A cabinet door on a public wall has a horizontal key slot, 33 × 10 mm, that must be covered against rain whenever no key is in it. The cover turns on a shoulder screw with a 4 mm shoulder, 26 mm above the slot's centre, where a wave washer holds it in any position; a sponge gasket underneath keeps it 0.7 mm off the door. A technician moves it with one gloved thumb, the roof's edge leaves 11 mm of depth in front of the door, and a year's output is 1,000.

A disc on an off-centre pivot covers the slot when it hangs down and clears the key's way when it is swung up to the side. Its radius is 28 mm and its centre lies 17.5 mm from the pivot. Hanging down, it reaches at least 8 mm past the slot's ends, which leaves a border for the gasket.

The thumb needs something to push. The segment of the disc furthest from the pivot is bent up by 45° along a 37 mm chord, so the tab costs no extra part. It stands about 7.6 mm off the door, within the 11 mm allowed.

The hole is 4.4 mm, which turns freely on the 4 mm shoulder even with paint in it.

I use 1.5 mm DC01 steel, laser cut with one bend. It is tumbled before powder coating, since a thumb pushes on the edge and paint thins on a sharp one.

The model, in FreeCAD:

```python
"""Keyhole cover. Disc on an off-centre pivot, with a segment turned up for the thumb."""

from math import sqrt
import FreeCAD as App
import Part
from FreeCAD import Vector

T = 1.5  # every inside bend radius is one thickness
BEND = 2 * T
FLAP_R = 28
FLAP_OFFSET = 17.5
FLAP_FOLD = 21

fold, chord = FLAP_OFFSET + FLAP_FOLD, 2 * sqrt(FLAP_R**2 - FLAP_FOLD**2)
lift = 45

start = Vector(fold, -chord / 2, 0)
end = Vector(fold, chord / 2, 0)
fold_line = Part.LineSegment(end, start).toShape()

disc_arc = Part.Arc(start, Vector(FLAP_OFFSET - FLAP_R, 0, 0), end).toShape()
disc = Part.Face(Part.Wire([disc_arc, fold_line])).extrude(Vector(0, 0, T))
disc = disc.cut(Part.makeCylinder(4.4 / 2, T))

bend_profile = Part.makePolygon([
    start,
    end,
    end + Vector(0, 0, T),
    start + Vector(0, 0, T),
    start,
])
bend = Part.Face(bend_profile).revolve(Vector(fold, 0, BEND), Vector(0, -1, 0), lift)

flap_arc = Part.Arc(start, Vector(FLAP_OFFSET + FLAP_R, 0, 0), end).toShape()
flap = Part.Face(Part.Wire([flap_arc, fold_line])).extrude(Vector(0, 0, T))
flap = flap.rotated(Vector(fold, 0, BEND), Vector(0, -1, 0), lift)

cover = disc.multiFuse([bend, flap]).removeSplitter()

result = cover
Part.show(result)
```
